- Passes the push of a moulding machine's knockout rods to ejector pins, whose heads rest anywhere on its top face.
- Datum: mould base's centre.
- Rods: 30 to 35 mm with M16 ends, from below at (−75, −57), (−175, −57), (25, −57) and (−75, 43). They push with 50 kN in all and pull back.
- Retainer plate on top, with M10 threads at (±212, ±106). Its four 35 mm guide bushes reach 24 mm down at (110, −10), (−190, −10), (−40, 70) and (−40, −90).
- Fixed 70 mm pillars pass through at (−110, −7) and (15, 3).
- Core screws with 16 mm heads pass at x = −140 and 60, y = −75 and 55.
- Travel: 40 mm, between spacers 244 mm apart. At rest, 25 mm stop buttons at (±199, ±86) and (0, ±86) hold it 4 mm off the bottom plate; return pins press above the first four.
- Greased guides, some dirt.
- 100 needed yearly.

Four rods push from below while pin heads need an unbroken face above. The M16 threads are therefore blind: 16 mm of thread, drilled to 20 mm, leaves 5 mm of the 25 mm plate closed.

C45 is strong enough unhardened. If one 30 mm rod carried everything, its shoulder would press on the ring outside the 19.2 mm thread mouth with 50,000 / 417 = 120 MPa. The plate is milled, ground and drilled.

The 25 mm thickness also keeps the bush ends 1 mm inside the underside. The bushes do the guiding, so everything else stands clear: the plate is 240 mm wide, 2 mm short of each spacer, and 74 mm holes leave 2 mm around the pillars. Holes of 18 mm let the core screws' heads through.

Four M10 cap screws join it to the retainer. Their 10 mm heads would strike the bottom plate across a 4 mm gap, so they sit in counterbores 11 mm deep.

The part in FreeCAD (millimetres):

```python
"""Ejector plate."""

import FreeCAD as App
import Part
from FreeCAD import Vector

LENGTH = 450
PACK_W = 240
PACK_T = 25
PACK_EDGE = 1
END = LENGTH / 2
G_QUARTER = 13.16  # ISO 228 G1/4
PITCH = {6: 1, 8: 1.25, 10: 1.5, 12: 1.75, 16: 2, 20: 2.5, G_QUARTER: 1.337}
CAP_HOLE = {6: (6.6, 11, 7), 10: (11, 18, 11), 12: (13.5, 20, 13), 16: (17.5, 26, 17)}  # hole, counterbore, its depth


def four(x, y):
    return [(x, y), (-x, y), (-x, -y), (x, -y)]


FEED = (-75, -57)
INSERT_X = -40
INSERT_Y = -10
INSERT_L = 250
INSERT_W = 180
INSERT_R = 25
INSERT_SCREWS = [(INSERT_X + x, INSERT_Y + y) for x, y in four(INSERT_L / 2 - INSERT_R, INSERT_W / 2 - INSERT_R)]
ACCESS_D = 18  # the core's screws and their key pass through the bottom plate and the ejector pack
PACK_SCREWS, PACK_SCREW = four(212, 106), (10, 30)  # the screws are set with threadlocker
EJECTOR_GUIDES = [(INSERT_X + x, INSERT_Y + y) for x, y in ((150, 0), (0, 80), (-150, 0), (0, -80))]  # centred on the core
SLEEVE_D = 35
SUPPORTS = [(-110, -7), (15, 3)]
SUPPORT_CLEAR = 74
KNOCKOUT_PITCH = 100
PULL_BACK = (16, 16)
PULL_BACK_RUN_OUT = 2
KNOCKOUTS = [(FEED[0] + x * KNOCKOUT_PITCH, FEED[1] + y * KNOCKOUT_PITCH) for x, y in ((0, 0), (-1, 0), (1, 0), (0, 1))]


def core_d(size):
    return round(size - PITCH[size], 1)


def mouth_d(size):
    return 14 if size == G_QUARTER else round(1.2 * size, 1)


def tapped(part, points, size, depth, run_out=3):
    """A countersunk thread at the points, blind and drilled run_out pitches deeper."""
    mouth = mouth_d(size)
    part = sunk(part, points, size, depth)
    part = part.cut([Part.makeCone(mouth / 2, size / 2, (mouth - size) / 2, Vector(x, y, 0)) for x, y in points])
    return sunk(part, points, core_d(size), depth + run_out * PITCH[size])


def sunk(part, points, d, depth):
    return part.cut([Part.makeCylinder(d / 2, depth, Vector(x, y, 0)) for x, y in points])


def cap_hole(part, points, size, length):
    hole, recess, depth = CAP_HOLE[size]
    part = sunk(part, points, hole, length)
    return sunk(part, points, recess, depth)


def rims(part):
    """The edges round the bottom and top faces."""
    return [edge for edge in part.Edges if abs(edge.CenterOfMass.z - PACK_T / 2) > PACK_T / 4]


def pack_plate():
    part = Part.makeBox(LENGTH, PACK_W, PACK_T, Vector(-END, -PACK_W / 2, 0))
    part = part.makeChamfer(PACK_EDGE, rims(part))
    part = sunk(part, EJECTOR_GUIDES, SLEEVE_D, PACK_T)
    part = sunk(part, SUPPORTS, SUPPORT_CLEAR, PACK_T)
    return sunk(part, INSERT_SCREWS, ACCESS_D, PACK_T)


part = pack_plate()
part = cap_hole(part, PACK_SCREWS, PACK_SCREW[0], PACK_T)
# Blind pull-back threads leave the top face whole for the heads of sprue puller and ejector pins
part = tapped(part, KNOCKOUTS, *PULL_BACK, PULL_BACK_RUN_OUT)

result = part.removeSplitter()
Part.show(result)
```
